Smaller door of a pair on a robot's locker; the larger one traps it. Datum: the cabinet's vertical crease at the locker floor. x runs toward the free edge, "out" is from the cabinet's face; beyond the crease the face turns in by 33°.

- Opening: z 0 to 308.5.
- Hinge, on the facet: knuckle 13.6 across, 84 from the crease, 5 out. Its plate covers 49 to 84; its mating face is 1.1 out. It takes three M4 studs, welded to the door's inner face, at 57; z 44, 154 and 264.
- The larger door's strip: side face at x 90.3; its lip reaches back to x 81.5, 3.9 out.
- Rubber stops: 16 behind the face.
- An inductive sensor, tip 4.9 behind the face at x 67, z 261, must detect this door within 10 mm.
- Swings 110°; takes 100 N down at its free edge, 168 from the hinge.
- 400 a year.

The sensor reads metal, and a hinge on a facet wants a bend that follows the cabinet, so the door is a shallow pan of 1.9 mm aluminium 5052, laser cut and bent.

Its skin stands 3 mm out. The inner face then meets the hinge plate at 1.1 mm, and passes 6 mm from the sensor; the outer face lies 0.9 mm under the strip's lip. The free edge is at x 88.5: 1.8 mm from the strip, with 7 mm of it trapped.

Returns at top, bottom and free edge are 18 mm deep. They stiffen the skin and end 1 mm short of the rubber stops, which catch a slam. At the crease the top and bottom returns are split by a mitre, so flat and facet can be bent. The hinge end has no return and stops at 76 mm, clear of the knuckle.

The door is 303.5 mm high, with 2.5 mm above and below. 100 N at its edge, 141 mm from the fixings, loads the outer ones sideways with 100 × 141 / 220 = 64 N. Each also takes 100 / 3 = 33 N down, which makes only √(64² + 33²) = 72 N. The skin has no holes: the studs are welded on after bending, and are not in the program.

CAD program (build123d, mm):

```python
"""Narrow leaf, in the robot's axes: the brief's datum lies at x -187, y -227, z 477, and "out" is -y.

It is drawn at the robot's front, then mirrored to its place at the rear.
"""

import math
from build123d import *

THIN, SHEET, PLATE, HEAVY = 1.21, 1.9, 3.04, 4.76  # sheet gauges
BEND_R = {THIN: 1.5, SHEET: 2, PLATE: 4, HEAVY: 6}  # inside radius on the brake
HALF, CREASE_X, FACET = 227, 187, 33
DOOR_OUT = 3
DOOR_LOW = 479.5
DOOR_H = 303.5
DOOR_RETURN = 18
DOOR_FACET = 76
DOOR_Y = -HALF - DOOR_OUT
MEET_X, DOOR_GAP = -97, 3


def sin(degrees):
    return math.sin(math.radians(degrees))


def cos(degrees):
    return math.cos(math.radians(degrees))


def tan(degrees):
    return math.tan(math.radians(degrees))


def on_facet(along, out=0.0):
    """Plan point of the front right facet: so far along from the crease, so far out from the carcass."""
    return (CREASE_X + along * cos(FACET) + out * sin(FACET), -HALF + along * sin(FACET) - out * cos(FACET))


def crease(out=0.0):
    return (CREASE_X + out * tan(FACET / 2), -HALF - out)


def folded(points, t):
    """Section of a bent sheet: one face runs through the points, and the metal lies on its left."""
    points = [Vector(p) for p in points]
    ways = [(b - a).normalized() for a, b in zip(points, points[1:])]
    lefts = [Vector(-w.Y, w.X) for w in (ways[0], *ways, ways[-1])]
    other = [p + (a + b) * t / (1 + a.dot(b)) for p, a, b in zip(points, lefts, lefts[1:])]
    outside = [a.cross(b).Z > 0 for a, b in zip(ways, ways[1:])]
    with BuildSketch() as section:
        with BuildLine():
            FilletPolyline(*points, radius=[BEND_R[t] + t * o for o in outside])
            FilletPolyline(*other, radius=[BEND_R[t] + t * (not o) for o in outside])
            Line(points[0], other[0])
            Line(points[-1], other[-1])
        make_face()
    return section.sketch


def flange(a, b, out, up, leg, t):
    """A square bend and its leg on a flat's edge a-b, which lies on the outside of the bend."""
    a, b, out, reach = Vector(a), Vector(b), Vector(out), BEND_R[t] + t
    with BuildPart() as bend:
        extrude(Plane(a, out, out.cross(Vector(up))) * folded([(-0.5, 0), (reach, 0), (reach, leg)], t), (b - a).length, dir=(b - a).normalized())
    return bend.part


LEFTWARD = (0, 1, 0)
UPWARD = (0, 0, 1)
DOWNWARD = (0, 0, -1)
FACET_OUT = (sin(FACET), -cos(FACET), 0)


def leaf(free_x):
    """A pan from its free edge over the crease to the front hinge, with returns at top and bottom."""
    back = BEND_R[SHEET] + SHEET
    knee = crease(DOOR_OUT)
    mitre = Plane((*knee, 0), z_dir=(cos(FACET / 2), sin(FACET / 2), 0))
    with BuildPart() as pan:
        section = folded([(free_x, DOOR_Y + DOOR_RETURN), (free_x, DOOR_Y), knee, on_facet(DOOR_FACET, DOOR_OUT)], SHEET)
        extrude(Pos(0, 0, DOOR_LOW + back) * section, DOOR_H - 2 * back, dir=UPWARD)
        for z, way in ((DOOR_LOW + back, DOWNWARD), (DOOR_LOW + DOOR_H - back, UPWARD)):
            flat = flange((free_x + back + 0.3, DOOR_Y, z), (knee[0] - 1.6, DOOR_Y, z), way, LEFTWARD, DOOR_RETURN, SHEET)
            facet = flange(*[(*on_facet(s, DOOR_OUT), z) for s in (0.7, DOOR_FACET)], way, [-v for v in FACET_OUT], DOOR_RETURN, SHEET)
            add(flat.split(mitre.offset(-0.3), Keep.BOTTOM))
            add(facet.split(mitre.offset(0.3), Keep.TOP))
    return pan.part


with BuildPart() as door:
    mirror(leaf(DOOR_GAP / 2 - MEET_X), about=Plane.YZ)

result = door.part
```
